Three lenses in an optical instrument are each held in an aluminium mount by a retaining ring. The same ring has to fit all three.

- Each mount has an internal M27 x 1 thread, which begins 0.6 mm below the upper rim of the seated lens.
- The lens is fused silica, 25 mm across. Light passes through its middle 22 mm; only the rim outside that may be touched.
- The lens's dome rises up to 4.3 mm above its rim.
- In the tightest mount, a tube ends 5 mm above the lens's rim.
- The ring is turned by a key from the open end of the mount, and comes out again for cleaning the lens.
- One mount stands 1 mm from a lamp house at an estimated 100 °C.
- Stray light must not be reflected into the beam.
- Yearly need: 3,000.

All three mounts share thread and lens diameter, so one plain threaded ring does for them.

Its bore is 22 mm, the full width of the light. It therefore presses on the outer 1.5 mm of the glass and shades nothing. At 4 mm long it has four turns of thread and still ends 1 mm short of the tube in the tightest mount.

A slot, 2 mm wide and 1 mm deep, crosses the outer face and gives the key a hold on both sides. The highest dome stands 0.3 mm proud of the ring, so the key must be cut away in the middle.

I make it of aluminium 6061, like the mounts, so that ring and thread grow alike beside the hot lamp house. It is turned: threaded and parted off from tube, which wastes little metal on a ring with a 22 mm hole. The slot is milled afterwards, and black anodising subdues reflections.

The model, in build123d:

```python
"""Lens ring."""

from math import radians, tan
from build123d import *

LENS_CLEAR = 22
RING_D = 27
RING_L = 4
CENTRE = [(0, 0)]
CUT = Mode.SUBTRACT


def slab(w, l, z0, z1, at=CENTRE, on=Plane.XY, r=0, taper=0, mode=Mode.ADD):
    """Rectangles w x l at z0, drawn to z1."""
    with BuildSketch(on.offset(z0)) as s, Locations(*at):
        RectangleRounded(w, l, r) if r else Rectangle(w, l)
    extrude([face if z1 > z0 else -face for face in s.sketch.faces()], abs(z1 - z0), taper=taper, mode=mode)


def boss(d, z0, z1, at=CENTRE, on=Plane.XY, taper=0, mode=Mode.ADD):
    """Circles of d at z0, drawn to z1."""
    length, feet = abs(z1 - z0), [Plane(on.from_local_coords((x, y, z0)), on.x_dir, on.z_dir * (z1 - z0)) for x, y in at]
    add([Solid.make_cone(d / 2, d / 2 - length * tan(radians(taper)), length, foot) if taper else Solid.make_cylinder(d / 2, length, foot) for foot in feet], mode=mode)


def hole(d, z0, z1, at=CENTRE, on=Plane.XY, taper=0):
    boss(d, z0, z1, at, on, taper, CUT)


with BuildPart() as p:
    boss(RING_D, 0, RING_L)
    hole(LENS_CLEAR, 0, RING_L)
    slab(RING_D, 2, RING_L - 1, RING_L, mode=CUT)

result = p.part
```
